- Upper fork of a universal joint that turns a delta robot's tool. Datum: the joint's centre, z up along the gearbox shaft.
- Gearbox shaft: 16 mm, its tip at z = 30. A notch across it takes a 6 mm screw, 10 mm off the axis at z = 37.
- Room above: a fixed floor at z = 46 with a 40 mm hole; the gearbox's spigot fills that hole from z = 55 up.
- Cross: 21.8 mm wide, with 8 mm pins in closed needle bearings, 12 mm across and 8 mm long, whose outer ends lie 19 mm from the axis.
- The opposite fork tilts up to 36°.
- Loads: 16 N m either way, without play; 1.8 kN of thrust when the robot runs into its end stop.
- Splash water.
- 200 a year.

Torque reverses at every pick, so a key with clearance would soon knock. I slit the hub and draw it shut on the shaft with an M6 screw. The screw also lies in the shaft's notch, which sets the angle and keeps the yoke from dropping off.

The body is 40 mm across and ends at z = 44, under the floor. A 30 mm hub goes on to z = 52 inside the 40 mm hole, so the shaft is gripped over 22 mm.

The ears are 22 mm apart and 8 mm thick, the length of the bearings. Each has a round eye, 18 mm across, on a 14 mm neck, with the rest cut away for the tilting fork. At 16 N m each bearing carries 16 / 0.030 = 533 N, about 660 N at full tilt. That bends the neck's root with some 54 MPa.

I turn and mill it from 7075-T6, which leaves plenty for the end-stop thrust.

The model, in build123d:

```python
"""Drive yoke. Its hub reaches into the base's floor."""

import math
from collections import namedtuple
from build123d import *

EDGE = 0.5  # lead-in chamfers
Thread = namedtuple("Thread", "d pitch core clear")
M3 = Thread(3, 0.5, 2.5, 3.4)
M6 = Thread(6, 1, 5, 6.6)
RUN_OUT = 2  # pitches drilled past a blind thread
YOKE_D = 40
YOKE_L = 58
YOKE_ROOT = 28
YOKE_GAP = 22
YOKE_FLAT = 19
YOKE_FLAT_TO = 16
YOKE_EAR_R = 9
YOKE_NECK_W = 14
YOKE_BLEND = 6.5
YOKE_SCREW_AT = 8.5
KEY_HOLE_D = 5  # through the floor under the shaft's tip; it serves another yoke of this pattern, not this one
CUP_SEAT_D = 11.96
CUP_LEAD = 0.3
DRIVE_YOKE_BODY, DRIVE_YOKE_L, DRIVE_YOKE_HUB_D, DRIVE_YOKE_FLOOR = 44, 52, 30, 30
TUBE_CUP_D = 50
Pinch = namedtuple("Pinch", "thread y z slit_y slit_z")  # every yoke has a slit hub that one screw draws shut
DRIVE_PINCH = Pinch(M6, 10, 37, 0, 27)
PINCH_SEAT = 9.5
PINCH_TAPPED = 21.5
SLIT_W = 1.5
SAW_D = 63
SHAFT_D = 16
DOWN = (Align.CENTER, Align.CENTER, Align.MAX)


def polar(r, angle):
    return r * math.cos(math.radians(angle)), r * math.sin(math.radians(angle))


def outline(points, plane=Plane.XZ):
    """A closed sketch through the points; a third number is the radius of an arc to that point, positive clockwise."""
    with BuildSketch(plane) as sketch:
        with BuildLine():
            for a, b in zip(points, [*points[1:], points[0]]):
                RadiusArc(a[:2], b[:2], b[2]) if len(b) == 3 else Line(a[:2], b[:2])
        make_face()
    return sketch.sketch


def point_of(d, angle=140):
    return d / 2 / math.tan(math.radians(angle / 2))


def hole_shapes(plane, spots, section):
    with BuildPart(mode=Mode.PRIVATE) as hole:
        revolve(outline(section))
    return [hole.part.solid().moved(plane.location * Pos(spot)) for spot in spots]


def holes(plane, spots, d, depth, pointed=False):
    """Holes from the plane, against its normal."""
    return hole_shapes(plane, spots, [(0, 0), (d / 2, 0), (d / 2, -depth), (0, -depth - pointed * point_of(d))])


def tapped_holes(plane, spots, thread, depth):
    """Blind tapped holes, with the drill's run-out."""
    r, core, drilled = thread.d / 2, thread.core / 2, depth + RUN_OUT * thread.pitch
    return hole_shapes(plane, spots, [(0, 0), (r, 0), (r, -depth), (core, -depth), (core, -drilled), (0, -drilled - point_of(thread.core))])


def drill(plane, spots, d, depth, pointed=False):
    add(holes(plane, spots, d, depth, pointed), mode=Mode.SUBTRACT)


def tap(plane, spots, thread, depth):
    add(tapped_holes(plane, spots, thread, depth), mode=Mode.SUBTRACT)


def radial_plane(angle, r, z):
    return Plane((*polar(r, angle), z), x_dir=(0, 0, 1), z_dir=(*polar(1, angle), 0))


def ear_side():
    """One ear's outline, (y, z) from shoulder to shoulder: a round eye on a neck."""
    r, b, neck, reach = YOKE_EAR_R, YOKE_BLEND, YOKE_NECK_W / 2, TUBE_CUP_D / 2 + 1
    waist = math.sqrt((r + b) ** 2 - (neck + b) ** 2)
    y, z = (neck + b) * r / (r + b), waist * r / (r + b)
    return [(reach, YOKE_ROOT), (neck + b, YOKE_ROOT), (neck, YOKE_ROOT - b, -b), (neck, waist), (y, z, -b), (0, -r, r),
            (-y, z, r), (-neck, waist, -b), (-neck, YOKE_ROOT - b), (-neck - b, YOKE_ROOT, -b), (-reach, YOKE_ROOT)]


def cut_fork(flat_to=YOKE_FLAT_TO):
    reach, tip, seat = TUBE_CUP_D / 2 + 1, -YOKE_EAR_R - 1, CUP_SEAT_D / 2
    extrude(outline([*ear_side(), (-reach, tip), (reach, tip)], Plane.YZ), amount=reach, both=True, mode=Mode.SUBTRACT)
    with Locations((0, 0, YOKE_ROOT)):
        Box(YOKE_GAP, 2 * reach, YOKE_L, align=DOWN, mode=Mode.SUBTRACT)
    with Locations((0, 0, flat_to)), GridLocations(2 * YOKE_FLAT + 4, 0, 2, 1):
        Box(4, YOKE_D, YOKE_L, align=DOWN, mode=Mode.SUBTRACT)
    for angle in (0, 180):
        bore = [(0, 0), (seat + CUP_LEAD, 0), (seat, -CUP_LEAD), (seat, -YOKE_FLAT), (0, -YOKE_FLAT)]
        add(hole_shapes(radial_plane(angle, YOKE_FLAT, 0), [(0, 0)], bore), mode=Mode.SUBTRACT)
    drill(Plane.YZ.offset(reach), [(0, YOKE_SCREW_AT)], M3.d, 2 * reach)


def pinch_bore(pinch):
    """The counterbore's diameter."""
    return CAP_HEADS[pinch.thread.d][0] + 1


def cut_pinch(pinch):
    """The saw's slit on the +y side, and the hole for the screw, which is driven from +x."""
    with BuildSketch(Plane.YZ) as slit:
        with Locations((pinch.slit_y + SAW_D / 2, pinch.slit_z + YOKE_L / 2)):
            SlotCenterToCenter(YOKE_L, SAW_D, rotation=90)
    extrude(slit.sketch, amount=SLIT_W / 2, both=True, mode=Mode.SUBTRACT)
    seat, spot = Plane.YZ.offset(PINCH_SEAT), [(pinch.y, pinch.z)]
    drill(seat.offset(YOKE_D), spot, pinch_bore(pinch), YOKE_D)
    drill(seat, spot, pinch.thread.clear, PINCH_SEAT)
    tap(seat, spot, pinch.thread, PINCH_TAPPED)


def shaft_seat(end, floor):
    r = SHAFT_D / 2
    return [(r + EDGE, end), (r, end - EDGE), (r, floor)]


def yoke_for_shaft(outside, floor, pinch, flat_to):
    """Its pinch screw lies in a notch of the shaft, which clocks the yoke and keeps it on."""
    revolve(outline([(0, floor), *shaft_seat(outside[0][1], floor)[::-1], *outside, (0, -YOKE_EAR_R)]))
    cut_fork(flat_to)
    Hole(KEY_HOLE_D / 2)
    cut_pinch(pinch)


def drive_yoke_outside():
    hub, r = DRIVE_YOKE_HUB_D / 2, YOKE_D / 2
    return [(hub - 1, DRIVE_YOKE_L), (hub, DRIVE_YOKE_L - 1), (hub, DRIVE_YOKE_BODY), (r - 1, DRIVE_YOKE_BODY), (r, DRIVE_YOKE_BODY - 1), (r, -YOKE_EAR_R)]


CAP_HEADS = {4: (7, 4, 3), 5: (8.5, 5, 4), 6: (10, 6, 5)}  # across, high, key

with BuildPart() as yoke:
    yoke_for_shaft(drive_yoke_outside(), DRIVE_YOKE_FLOOR, DRIVE_PINCH, YOKE_FLAT_TO)

result = yoke.part
```
